A 20 kg battery stands in a bay of a towing vehicle between two steel walls. Something must hold it down on uneven floor, and come off quickly when the battery is changed from above.

Heights are from the battery's top, y from the middle of the bay.
- Front wall: 5 mm thick, inner face at y -130. It has an opening 31 mm wide, from -2 to 3 mm in height.
- Rear wall: outer face at y 135. Its top edge has a notch 40 mm wide, cut down to -4 mm. Below the notch, at -27 mm, is an M5 thread, reached from behind.
- The battery is 240 mm long in this direction and flat on top along the centre line.
- Upward jolt: 100 N, spread over the battery's top.
- One screw at most to undo. Dry indoor use, 300 a year.

With one screw allowed, the other end has to hook in. The strap is a 3 mm strip of S235, 30 mm wide, laser-cut with one bend and zinc-plated.

Its front end is a plain tongue that enters the opening by 4 mm of the wall's 5 mm, so it does not stick out on the far side. The strip then lies on the battery, passes through the notch and turns down behind the rear wall to the thread. The strip's upper face meets the top of the opening, so the tongue cannot rise.

A jolt of 100 N over a span of about 265 mm bends it with 100 × 265 / 8 = 3.3 Nm. The section of 30 x 3 mm has 45 mm³, which gives 74 MPa.

The screw's hole is a slot, 5.5 mm wide with 4 mm of travel up and down. The leg can therefore be pulled down until the strap touches a battery that is up to 2 mm lower.

CAD program (CadQuery, mm):

```python
"""Battery strap. Its tongue enters the bay's front wall; its leg is screwed to the back of the rear wall."""

import cadquery as cq

SKIN = 3
WEB = 5
CLEAR = {3: 3.4, 4: 4.5, 5: 5.5, 6: 6.6, 8: 9, 10: 11}  # ISO 273 medium
DRIVE_Y = 505
BAY = 200
REAR_WALL_Y = DRIVE_Y + BAY  # outer face of the bay's front wall, measured along the vehicle
BATTERY_WALL_Y = 970  # inner face of the bay's rear wall, likewise
BATTERY = (290, 240, 190)
TRAY_Z = 30
BATTERY_BAY = BATTERY_WALL_Y - REAR_WALL_Y - WEB
BATTERY_TOP = TRAY_Z + SKIN + BATTERY[2]
STRAP_Z, STRAP_W = 196, 30

y, screw = BATTERY_BAY / 2 + WEB, STRAP_Z - BATTERY_TOP
strap = (
    cq.Workplane("YZ", origin=(-STRAP_W / 2, 0, 0))
    .polyline(
        [
            (1 - y, 0),
            (y, 0),
            (y, screw - 13),
            (y + SKIN, screw - 13),
            (y + SKIN, SKIN),
            (1 - y, SKIN),
        ]
    )
    .close()
    .extrude(STRAP_W)
)
strap = strap.edges(cq.selectors.NearestToPointSelector((0, y, 0))).fillet(SKIN)
strap = strap.edges(cq.selectors.NearestToPointSelector((0, y + SKIN, SKIN))).fillet(2 * SKIN)

slot = (
    cq.Workplane("XZ", origin=(0, y, screw))
    .slot2D(4 + CLEAR[5], CLEAR[5], 90)
    .extrude(-SKIN)
)

result = strap.cut(slot)
```
